- Job: lower half of a pool cleaner's flooded body. Datum: machine's middle on the floor; x across, y along travel, z up.
- Top: permanently joined to the upper half at z 134.5, inside a skirt 305 × 291 and 3 deep.
- Bottom: a lid 296.6 × 194.6 closes it at z 20. The bag's hem fills 283 × 184 above the lid and must not spread.
- Both sides: pieces stand on x ±148.5, with 8.1 mm sockets and 3.5 mm thread-forming screws seating at x ±155.5. Places (y, z): ±28.5, 97; ±66, 46; ±9, 56.
- Side -x: drive unit with a 28.1 mm round boss at y 0, z 96; screws at ±26, 81 and ±19, 116.
- Side +x: 8 mm roller pin at y 0, z 96, inner end at x 147.2; the roller needs a stop at x 152.2.
- Brushes 90 mm across turn at y ±160, z 45.
- Air trapped in the four corners under the top joint must get out through the sides.
- Load: lifted full, 200 N through the top joint, 60 N down at each side's pair of screws at y ±9.
- Chlorinated water, sun, frost. 20,000 a year.

Sun and pool water point to ASA, and the volume to an injection mould.

The end walls must pass the brushes. They rise nearly upright to z 60, then lean out at 28 degrees to the flange, which leaves 17 mm to the bristles. The side walls are upright outside, because everything bolts to them. Two slides form them, with their bosses and holes. Inside they thicken from 2.6 mm at the top to 3.6 at the mouth, so the core lifts out.

Twelve 8 mm bosses reach out to x 155.5 and locate their neighbours as well as taking the screws. A thicker boss on the +x side holds the roller's pin in a blind seat, and its end is the roller's stop.

The flange gives a cemented land at least 6 mm wide. Over about 1,190 mm of edge, 200 N is only 0.03 MPa. Thin ribs, 16 high, stand round the mouth just outside the hem and keep it in place.

The model, in CadQuery:

```python
"""Lower shell."""

import math
import cadquery as cq

DRAFT = 0.6  # bores, pins and ribs
WALL_DRAFT = 1.0  # outer walls
SHELL_ROOT = 1.5
PILOT, CLEAR, BOSS = 2.7, 3.9, 8  # pilot, clearance and boss of a 3.5 thread-forming screw
PEAK_Z = 96  # drive pulley and large roller
SHELL_WALL, SHELL_CORNER = 3, 8
FLANGE_X, FLANGE_Y, FLANGE_Z, SKIRT = 154, 147, 134.5, 1.5
EAVE_Y = 135.5
SIDE_X, LOWER_FLANGE = 148.5, 2.8  # side walls of the lower shell, and its flange's thickness
KNEE_Y, KNEE_Z = 98, 60  # where the lower walls stop leaning
MOUTH_Y, MOUTH_Z = 97.3, 20  # open bottom
BLEED_D = 1.5
CORNER_BLEED = (128, 128)  # pin holes under the flange's corners, which let trapped air out: y, z
BRUSH_L = 305
WHEEL_X = BRUSH_L / 2
LANE_FROM = 5
LANE_W = 9.5
GROOVE_W = 5
TRACK_X = WHEEL_X + LANE_FROM + LANE_W + GROOVE_W / 2
PULLEY_HUB = 17
POST_AT = (28.5, 97)
POST_X = 155.5
CHASSIS_SCREW_AT = (66, 46)  # plate bracket to shell
IDLE_PIN_X = 147.2
IDLE_PIN_D = 8
UNIT_SCREWS = [(s * x, y) for s in (-1, 1) for x, y in ((26, -15), (19, 20))]
SEAL_BOSS_D = 28
BAG_X = 140.5
BAG_Y = 91
TAB_SCREW_AT = (9, 56)
BAG_T = 1
KEEPER_H, KEEPER_PITCH = 16, (30, 36)  # ribs in the shell's mouth that keep the hem under the lid's lip
BOTH = (-1, 1)


def slope(degrees):
    return math.tan(math.radians(degrees))


def pair(x, y):
    return [(-x, y), (x, y)]


def side(s, tool, points, z=0):
    """Copies of a tool on side s (-1 or 1), whose own z points outward and whose own y points up."""
    plane = cq.Plane(origin=(0, 0, z), xDir=(0, s, 0), normal=(s, 0, 0))
    return cq.Workplane(plane).pushPoints(points).eachpoint(lambda loc: tool.moved(loc), True)


def post(d, z0, z1, draft=DRAFT):
    """A round feature that is d across at z0 and narrows toward z1; a negative draft widens it."""
    h = abs(z1 - z0)
    start, direction = cq.Vector(0, 0, z0), cq.Vector(0, 0, 1 if z1 > z0 else -1)
    if draft:
        return cq.Solid.makeCone(d / 2, d / 2 - h * slope(draft), h, start, direction)
    return cq.Solid.makeCylinder(d / 2, h, start, direction)


def rod(d, z0, z1):
    return post(d, z0, z1, 0)


def pilot(z0, z1):
    """The cored hole of a thread-forming screw, from its mouth at z0."""
    return post(PILOT + 0.2, z0, z1, 0.7)


def hopper(levels, corner):
    """A solid through rectangles (z, half x, half y), with rounded corners."""
    wires = [cq.Workplane("XY", origin=(0, 0, z)).rect(2 * x, 2 * y).val() for z, x, y in levels]
    return (
        cq.Workplane(obj=cq.Solid.makeLoft(wires, True))
        .clean()
        .edges()
        .filter(lambda e: abs(e.startPoint().z - e.endPoint().z) > 1)
        .fillet(corner)
    )


def lower_inside_x(z):
    return SIDE_X - 2.6 - (FLANGE_Z - z) * slope(0.52)


def lower_room():
    lean = (EAVE_Y - KNEE_Y) / (FLANGE_Z - LOWER_FLANGE - KNEE_Z)
    top = EAVE_Y + lean * LOWER_FLANGE - SHELL_WALL * math.hypot(1, lean)
    levels = [(MOUTH_Z, MOUTH_Y - SHELL_WALL), (KNEE_Z + 0.7, KNEE_Y - SHELL_WALL), (FLANGE_Z, top)]
    return hopper([(z, lower_inside_x(z), y) for z, y in levels], SHELL_CORNER - SHELL_WALL)


under = FLANGE_Z - LOWER_FLANGE
flange = (
    cq.Workplane("XY", origin=(0, 0, FLANGE_Z))
    .workplane(invert=True)
    .placeSketch(
        cq.Sketch()
        .rect(2 * (FLANGE_X - SKIRT - 0.2), 2 * (FLANGE_Y - SKIRT - 0.2))
        .vertices()
        .fillet(2.3)
    )
    .extrude(LOWER_FLANGE, taper=WALL_DRAFT)
)
shell = (
    hopper([(MOUTH_Z, SIDE_X, MOUTH_Y), (KNEE_Z, SIDE_X, KNEE_Y), (under, SIDE_X, EAVE_Y)], SHELL_CORNER)
    .union(flange)
    .edges(
        cq.selectors.BoxSelector(
            (-SIDE_X - 1, -EAVE_Y - 1, under - 0.01), (SIDE_X + 1, EAVE_Y + 1, under + 0.01)
        )
    )
    .fillet(SHELL_ROOT)
    .cut(lower_room())
)

# keeper ribs
rib_x0, rib_x1 = BAG_X + BAG_T + 0.2, SIDE_X - SHELL_WALL / 2
rib_y0, rib_y1 = BAG_Y + BAG_T + 0.2, MOUTH_Y - SHELL_WALL / 2
mouth = cq.Workplane("XY", origin=(0, 0, MOUTH_Z))
shell = shell.union(
    mouth.rarray(KEEPER_PITCH[0], rib_y0 + rib_y1, 9, 2)
    .rect(1.8, rib_y1 - rib_y0)
    .extrude(KEEPER_H, taper=DRAFT)
)
mouth = cq.Workplane("XY", origin=(0, 0, MOUTH_Z))
shell = shell.union(
    mouth.rarray(rib_x0 + rib_x1, KEEPER_PITCH[1], 2, 5)
    .rect(rib_x1 - rib_x0, 1.8)
    .extrude(KEEPER_H, taper=DRAFT)
)

inside = SIDE_X - 5
screws = pair(*POST_AT) + pair(*CHASSIS_SCREW_AT) + pair(*TAB_SCREW_AT)
for s in BOTH:
    # bosses of side plate, plate bracket and lock tab
    shell = shell.union(side(s, post(BOSS, SIDE_X, POST_X), screws))
    shell = shell.cut(side(s, pilot(POST_X, inside), screws))
    shell = shell.cut(side(s, rod(BLEED_D, inside - 3, SIDE_X), pair(*CORNER_BLEED)))

# pilot and screws of the drive unit
shell = shell.cut(side(-1, post(SEAL_BOSS_D + 0.3, inside, SIDE_X, -DRAFT), [(0, 0)], PEAK_Z))
shell = shell.cut(side(-1, rod(CLEAR, inside, SIDE_X), UNIT_SCREWS, PEAK_Z))

# seat of the large roller's pin
shell = shell.union(side(1, post(IDLE_PIN_D + 5, SIDE_X, TRACK_X - PULLEY_HUB - 0.3), [(0, 0)], PEAK_Z))
shell = shell.cut(side(1, rod(IDLE_PIN_D + 0.15, IDLE_PIN_X, TRACK_X), [(0, 0)], PEAK_Z))

result = shell
```
